If a belt-driven carriage overruns at one end of its track, this part must stop it through a rubber buffer, with about 0.7 kN. Take x = 0 at a beam's slot, y = 0 on the track's centre line and z = 0 on the beam's top. The carriage comes from +x; its end face spans y 23 to 48 mm and z 29 to 56 mm. The buffer is 20 mm across and 15 mm long, with an M6 x 10 stud, and its face must stand at x = -16 mm. M5 nuts slide in the slot, and the beam's top reaches from x = -45 to 15 mm. A track foot is in the way from x = -56 to -4 mm: 5 mm high out to y = 39 mm, and 23 mm high out to y = 24 mm. 20 a year.

The buffer must stand above the track foot, but the screws can only go beside it. So the stop is a piece of 50 x 50 x 8 mm angle bar, sawn at 20° to a width of 28 mm. Its base starts at y = 41 mm, 2 mm outside the foot, and its upright leans 18 mm inward over it. The sawn face leans from the beam's top on, so at the foot's upper edge, 5 mm up, only 0.2 mm is left; the stop slides along the slot and is set clear there. Two parallel saw cuts make the whole shape.

An M6 thread through the upright puts the buffer at y = 38 mm and z = 39 mm, on the carriage's end face.

At the upright's root, 700 N × 31 mm = 21.7 N m bends a section of 28 x 8 mm, which gives 73 MPa. The buffer pushes 14 mm beside that section's middle, so 9.9 N m also twists it, with 20 MPa of shear. Together that is √(73² + 3 × 20²) = 81 MPa, low for 6061-T6. The stop tips about its heel, 39 mm from two M5 screws. They share 700 × 39 / 39 = 700 N. The buffer also pushes 21.5 mm beside the farther screw, and the two are 12 mm apart, so the nearer one takes 700 × 21.5 / 12 = 1.25 kN sideways. That is under a fifth of what shears an M5 screw of class 8.8; should the screws' grip slip, the stop turns only by their play in holes and slot.

The model, in CadQuery:

```python
"""End stop. An angle whose upright leans in over a track foot; its buffer stops the carriage.

The origin is the heel's corner beside the foot, at x = -39, y = 41, z = 0 mm from the brief's datum.
"""

import math
import cadquery as cq

CLEAR = {3: 3.4, 4: 4.5, 5: 5.5, 6: 6.6, 8: 9}
BEAM = 30
CROSS_FIRST, CROSS_PITCH, CROSS_COUNT = 200, 515, 7
CROSS_X = [CROSS_FIRST + k * CROSS_PITCH for k in range(CROSS_COUNT)]
CROSS_SLOT_X = [x + BEAM / 2 for x in CROSS_X]
END_STOP_X = 176
END_STOP_LEG = 50
END_STOP_T = 8
END_STOP_W = 28
END_STOP_LEAN = 20
END_STOP_SCREWS = [(CROSS_SLOT_X[0] - END_STOP_X, y) for y in (6.5, 18.5)]
STOP_BUFFER_AT = (-3, 39)

lean = END_STOP_LEG * math.tan(math.radians(END_STOP_LEAN))
part = (
    cq.Workplane("YZ")
    .polyline([(0, 0), (END_STOP_W, 0), (END_STOP_W - lean, END_STOP_LEG), (-lean, END_STOP_LEG)])
    .close()
    .extrude(END_STOP_LEG)
)
part = part.cut(
    cq.Workplane("XY")
    .box(END_STOP_LEG, 2 * END_STOP_W, END_STOP_LEG, centered=(False, True, False))
    .translate((END_STOP_T, 0, END_STOP_T))
)

screw_holes = cq.Workplane("XY").pushPoints(END_STOP_SCREWS).circle(CLEAR[5] / 2).extrude(END_STOP_T)
buffer_hole = cq.Workplane("YZ").pushPoints([STOP_BUFFER_AT]).circle(6 / 2).extrude(END_STOP_T)

result = part.cut(screw_holes).cut(buffer_hole)
```
